Two printed wing skins of an unmanned aircraft meet end to end, and a rib inside has to join them and tie them to the wing's tube.

The datum is the 30 % chord point at the seam. The section there is NACA 3413 with a 298 mm chord. The skins are 1.1 mm thick, and a web closes the space at 72 % of the chord, 125 mm behind the datum.

An aluminium tube, 25.4 mm in diameter, passes through the datum. The inboard skin has six spanwise stringers under its upper side, 1 mm thick and 8 mm deep, at -52, -18, 18, 50, 80 and 110 mm (aft positive). They run right up to the seam. The servo and light lead passes 30 mm behind the datum, with a small plug on its end.

The rib passes about 40 N of lift into the tube and 3 N m of twist from skin to skin. Annual need: 80.

A flat outline with holes suits laser cutting, and plywood bonds well to both printed nylon and aluminium. I choose 6 mm birch plywood, so that 3 mm lies in each skin.

The outline sits 0.1 mm inside the skins for the glue. The twist of 3 N m, over a cell of about 6,400 mm², gives 3,000/(2 × 6,400) = 0.23 N/mm along the edge. On 3 mm of bond that is under 0.1 MPa.

The tube's hole is 25.6 mm, again with a 0.1 mm glue line all round. Six notches, 1.8 mm wide, let the stringers pass with 0.4 mm on each side and 0.5 mm below, so the rib seats on the skin and not on them.

The lead runs through a 20 mm hole 30 mm behind the datum. Three more holes, of 20, 18 and 14 mm, take out weight where the rib is deep enough to spare it.

The part in build123d (millimetres):

```python
"""Middle rib. x runs aft and y up from the 30 % chord point; z = 0 is a face of the rib, 3 mm from the seam."""

import math
from build123d import *

CUT = Mode.SUBTRACT
UP = (0, 0, 1)
BOND = 0.1  # glue line
PLY, THIN_PLY = 6, 4
ROOT_CHORD, TIP_CHORD, THICK, CAMBER, SKIN = 330, 228, 0.13, 0.03, 1.1
SPAR_AT = 0.30
WEB_AT = 0.72
BREAK_X = 640
MID_X = 890
TIP_X = 1440
JOINER = (25.4, 1.4)
RIB_X = {"Joiner rib": (BREAK_X, PLY), "Inner rib": (760, THIN_PLY), "Middle rib": (MID_X - PLY / 2, PLY), "Tip rib": (TIP_X - PLY / 2, PLY)}
POWER_WAY = (-36, -2)
STRINGER = (1, 8)
STRINGERS = (-52, -18, 18, 50, 80, 110)


def pierce(d, spots):
    """Round holes in a sketch."""
    with Locations(*spots):
        Circle(d / 2, mode=CUT)


def mean_line(u, camber):
    def height(u):
        return camber * (1 - ((u - 0.4) / (0.4 if u < 0.4 else 0.6)) ** 2)
    return height(u) - height(SPAR_AT)


def half_depth(u, chord, thick):
    # The trailing edge keeps 1.1
    return 5 * thick * chord * (0.2969 * math.sqrt(u) - 0.126 * u - 0.3516 * u ** 2 + 0.2843 * u ** 3 - 0.1036 * u ** 4) + 0.55 * u


def foil(chord, thick=THICK, camber=CAMBER, inset=0.0, cell=(0, 1), belly=1.0):
    """A NACA section about its spar, or a cell of it that far inside the skin."""
    def point(s):
        u = s * s
        return Vector((u - SPAR_AT) * chord, mean_line(u, camber) * chord + half_depth(u, chord, thick) * (1 if s > 0 else -1 - (belly - 1) * math.tanh(5 * u)))

    def curve(s0, s1, count):
        steps = [s0 + (s1 - s0) * k / count for k in range(count + 1)]
        points = [point(s) + (point(s + 1e-4) - point(s - 1e-4)).normalized().cross(Vector(UP)) * inset for s in steps]
        return Edge.make_spline(points, parameters=list(range(count + 1)))

    front, back = (math.sqrt(u) for u in cell)
    skins = [curve(back, front, 5), curve(-front, -back, 5)] if front else [curve(back, -back, 24)]
    return Wire([*skins, *(Edge.make_line(a @ 1, b @ 0) for a, b in zip(skins, skins[::-1]))])


def chord_at(x):
    return ROOT_CHORD + (TIP_CHORD - ROOT_CHORD) * max(0, x - BREAK_X) / (TIP_X - BREAK_X)


def stringer_edge(x, y, face=1):
    """The height of a stringer's free edge under the upper (1) or over the lower (-1) skin."""
    chord = chord_at(x)
    u = SPAR_AT + y / chord
    return mean_line(u, CAMBER) * chord + face * (half_depth(u, chord, THICK) - SKIN - STRINGER[1])


def rib(x, thickness, holes, notches=()):
    """A plywood rib that fills the wing's front cell."""
    with BuildPart() as piece:
        with BuildSketch():
            add(Face(foil(chord_at(x + thickness), inset=SKIN + BOND, cell=(0, WEB_AT - 0.001))))
            for d, spot in holes:
                pierce(d, [spot])
            for y in notches:
                with Locations((y, stringer_edge(x + thickness, y) - 0.5)):
                    Rectangle(STRINGER[0] + 0.8, 12, align=(Align.CENTER, Align.MIN), mode=CUT)
        extrude(amount=thickness, dir=UP)
    return piece.part


result = rib(*RIB_X['Middle rib'], [(JOINER[0] + 2 * BOND, (0, 0)), (20, POWER_WAY), (20, (30, 0)), (18, (62, 0)), (14, (92, 0))], STRINGERS)
```
